A belt above a fixed beam has to pull a slide below it. This part makes the link. Heights are from the slide's top; x runs along the travel.

The beam lies from 8 to 16 mm, with a slot 7 mm wide whose middle is at y = 6.9 mm. The belt is HTD 3M, 6 mm wide, its middle at 21.5 mm, its pitch line at y = 7.16, and its teeth toward y = 0. It pulls with 77 N at most, both ways. On the slide, two screw heads 4 mm across and 1.1 high stand in the way at x = ±4.5, y = 7.5. Rubber buffers, 6 mm across and centred at 4 mm height, stop the part at both ends of its travel. It has to go in from above, through the slot. Yearly need: 150.

It has to pass a 7 mm slot, so the whole part is 5 mm thick, which leaves 1 mm a side. I mill it from 6061-T6 plate as a flat profile.

The foot is 40 mm long and 6.4 high, 1.6 mm under the beam, and its end faces meet the buffers. An arch 14 mm wide and 1.8 high steps over the two screw heads. M2 screws at x = ±17 hold it; with the belt at 21.5 mm, 77 N lifts the far one with 77 x 21.5/37 = 45 N. The 4 mm head of the screw at x = 17 reaches to x = 15, so the corner at the upright's root beside it has a radius of only 0.8 mm, which runs out at x = 14.8. With the 1.7 mm of the other corners it would run out at x = 15.7, and the head would ride 0.15 mm up the radius and not seat flat. A 1.5 mm cutter finishes this corner.

The upright is 15 mm long, five belt teeth, and bends with 77 x 15.1 = 1,160 N mm where it leaves the foot: 6 MPa. The small radius about doubles that in its corner, which 6061-T6 bears easily. The belt drops into a toothed slot from above, with walls of 1.2 and 1.4 mm beside it, so it needs no clamp plate in the narrow space.

The part in build123d (millimetres):

```python
"""Drive post."""

import math
from build123d import *

BEAM_Z = 657
MINI_H = 8
LANE_Y = 6.9
GRAB_SCREW = (4.5, 7.5)
POST_Y, POST_X, POST_L, POST_FOOT, POST_FOOT_T = (4.4, 9.4), 6.5, 15, (-20, 20), 6.4  # the upper slide's drive post
REACH_TEETH = 15
REACH_BELT_Z = 670.5
REACH_BELT_W = 6
CLEAR = {1.6: 1.8, 2: 2.4, 2.5: 2.9, 3: 3.4, 4: 4.5, 5: 5.5, 6: 6.6}
HTD3 = (3, 0.8, 0.38, 1.1, 0.85, 0.4)
DOWN = (Align.CENTER, Align.CENTER, Align.MAX)
Z = Vector(0, 0, 1)


def facing(way, points, z=None):
    """Places whose z axis points that way; flat points lie at the height z."""
    return [Location(Plane((*p, z) if len(p) == 2 else p, z_dir=way)) for p in points]


def drilled(places, d, deep):
    with Locations(*places):
        Cylinder(d / 2, deep, align=DOWN, mode=Mode.SUBTRACT)


def rounded(*points):
    """An outline through points (x, y) or (x, y, corner radius)."""
    with BuildSketch() as outline:
        turn = sum(a[0] * b[1] - b[0] * a[1] for a, b in zip(points, points[1:] + points[:1]))
        Polygon(*[p[:2] for p in (points if turn > 0 else points[::-1])], align=None)
        for p in points:
            if len(p) == 3:
                fillet(outline.vertices().sort_by_distance((p[0], p[1], 0))[0], p[2])
    return outline.sketch


def pitch_r(belt, teeth):
    return belt[0] * teeth / (2 * math.pi)


REACH_R = pitch_r(HTD3, REACH_TEETH)
DRIVE_POST_SCREWS = [(POST_FOOT[0] + 3, LANE_Y), (POST_FOOT[1] - 3, LANE_Y)]


def belt_slot(belt, teeth, play):
    """A toothed slot for a belt whose pitch line lies on the x axis and whose teeth point to +y."""
    pitch, back, land, deep, root, tip = belt
    with BuildSketch() as slot:
        with Locations((0, (land - back) / 2)):
            Rectangle(pitch * (teeth + 2), back + land + 2 * play)
        with Locations((0, land + deep + 0.15 - 2 * root)):
            with GridLocations(pitch, 1, teeth, 1):
                with Locations((0, root - 0.1)):
                    Circle(root + 0.02)
    return slot.sketch


top, arch = REACH_BELT_Z + REACH_BELT_W / 2 - 0.1 - BEAM_Z + MINI_H, GRAB_SCREW[0] + 2.5
(back, front), left, right = POST_FOOT, POST_X - POST_L / 2, POST_X + POST_L / 2
with BuildPart() as post:
    with BuildSketch(Plane.XZ.offset(-POST_Y[1])):
        add(rounded((back, 0), (-arch, 0), (-arch, 1.8, 1.7), (arch, 1.8, 1.7), (arch, 0), (front, 0), (front, POST_FOOT_T), (right, POST_FOOT_T, 0.8), (right, top), (left, top), (left, POST_FOOT_T, 1.7), (back, POST_FOOT_T)))  # the 0.8 corner ends short of the screw's head, which so seats flat
    extrude(amount=POST_Y[1] - POST_Y[0])
    extrude(Pos(POST_X, REACH_R, top) * Rot(0, 0, 180) * belt_slot(HTD3, 5, 0.03), amount=0.1 - REACH_BELT_W, dir=Z, mode=Mode.SUBTRACT)
    drilled(facing(Z, DRIVE_POST_SCREWS, POST_FOOT_T), CLEAR[2], POST_FOOT_T)

result = post.part
```
